The mast of a folding roof light needs its long middle member, 500 a year. It joins a foot and a top plug whose shoulders are 764 mm apart. Their spigots are 63.7 mm in diameter, 60 mm long at the foot and 45 mm at the top, and each has three M6 threads, 120° apart, 12 mm from its shoulder. The foot's spigot is also bonded in with toughened epoxy over its whole length, so that the joint cannot rock. An O-ring of 3 mm cord, in a groove 59.2 mm in diameter, seals the top plug 24 mm below its shoulder and has to slide in past the screw holes. Cables run up the inside. Folded, the member rests in a lined seat of 36 mm radius, centred 734 mm from the foot's shoulder. Lifting the head bends it with 220 N·m at the foot. It stands in rain, salt and frost.

Bending, a clear inside and a round seat all point to a plain tube. I take 6061-T6, 70 mm outside with a 3 mm wall. The 64 mm bore gives the spigots 0.3 mm of play, which the epoxy fills at the foot, and squeezes the O-ring from 3 to 2.4 mm. Extruded tube can miss its bore by more than that play, so the stock is drawn tube, ordered with its bore held to 64 ± 0.2 mm. That leaves the spigots at least 0.1 mm, and the O-ring at most 2.5 mm.

The worst section is through the three 6.6 mm screw holes at the foot. Its modulus is about 9,200 mm³, so 220 N·m gives 24 MPa, low enough for the hole edges and for fatigue.

The stock is faced to 764 mm on the lathe. Each end opens to 66 mm over 2 mm as a lead-in for the O-ring, and the holes are deburred inside so that they do not cut it. Both ends are alike, so the tube cannot be fitted the wrong way round. It is anodised last.

CAD program (FreeCAD, mm):

```python
"""Mast tube. Both ends are alike; the holes are deburred inside, where the O-ring passes."""

import FreeCAD as App
import Part
from FreeCAD import Vector

CLEAR = {3: 3.4, 4: 4.5, 5: 5.5, 6: 6.6, 8: 9}
PIVOT_Z = 132
MAST_D = 70
FOOT_ABOVE = 36
MAST_T, MAST_FOOT, MAST_TOP = 3, PIVOT_Z + FOOT_ABOVE, 932
MAST_L, MAST_BORE = MAST_TOP - MAST_FOOT, MAST_D - 2 * MAST_T
MAST_SCREW = 12
MAST_ANGLES = (30, 150, 270)
MAST_LEAD = (1, 2)

bore_r = MAST_BORE / 2
mouth_r = bore_r + MAST_LEAD[0]

part = Part.makeCylinder(MAST_D / 2, MAST_L)
part = part.cut(Part.makeCylinder(bore_r, MAST_L))
part = part.cut(Part.makeCone(mouth_r, bore_r, MAST_LEAD[1]))
part = part.cut(
    Part.makeCone(bore_r, mouth_r, MAST_LEAD[1], Vector(0, 0, MAST_L - MAST_LEAD[1]))
)

for z in (MAST_SCREW, MAST_L - MAST_SCREW):
    hole = Part.makeCylinder(
        CLEAR[6] / 2, 2 * MAST_T, Vector(MAST_D / 2, 0, z), Vector(-1, 0, 0)
    )
    for a in MAST_ANGLES:
        part = part.cut(hole.rotated(Vector(0, 0, 0), Vector(0, 0, 1), a))

result = part
Part.show(result)
```
